Under a drone's belly hangs a battery pack of 190 × 76 × 51 mm and 1.54 kg, lying across the aircraft, and this part carries it. Measured from the pack's centre, x along its length, four M3 screws from below fix the part at x ±72 and y ±41.5 mm; their heads are 5.7 mm across. Two straps, 20 mm wide and 1.5 mm thick, go round the pack at x ±40 and are opened by hand. A hard landing pulls the pack down with about 240 N. Antenna sockets and other screws limit the part to 47 mm either way in y. One is needed per aircraft, 100 a year.

The straps hang the pack from four places, about 60 N each, 32 mm inward of the screws. That bends the tray with 2 × 60 × 32 = 3.8 N m. Across 86 mm of 2 mm sheet, the width left beside the slots, it makes about 67 MPa, which 6061 carries easily. A brittle laminate would be at risk under the screw heads.

A flat plate is enough, so it is laser-cut, tumbled to break the edges that the straps run over, and anodised. It measures 154 × 92 mm with 5 mm corners, just inside the 47 mm limit and 5 mm beyond the screws' centres in x.

The slots are 23 × 3 mm for the 20 × 1.5 mm strap. They lie at y ±39, so that the straps run straight up the pack's sides. The screw heads stand beside the pack with 0.6 mm to spare, so the pack never rests on them.

The model, in build123d:

```python
"""Battery tray."""

from build123d import *

M3_FREE = 3.2
PLATE = 2
TRAY_POSTS = [(a * 72, b * 41.5) for a in (1, -1) for b in (1, -1)]  # their screws' heads stand beside the pack
TRAY = (154, 92)
PACK = (190, 76, 51)
STRAP_X = 40
STRAP_SLOT = (23, 3)
STRAP_SLOT_Y = PACK[1] / 2 + 1

with BuildPart() as tray:
    with BuildSketch():
        RectangleRounded(*TRAY, 5)
        with Locations(*TRAY_POSTS):
            Circle(M3_FREE / 2, mode=Mode.SUBTRACT)
        with GridLocations(2 * STRAP_X, 2 * STRAP_SLOT_Y, 2, 2):
            SlotOverall(*STRAP_SLOT, mode=Mode.SUBTRACT)
    extrude(amount=PLATE)

result = tray.part
```
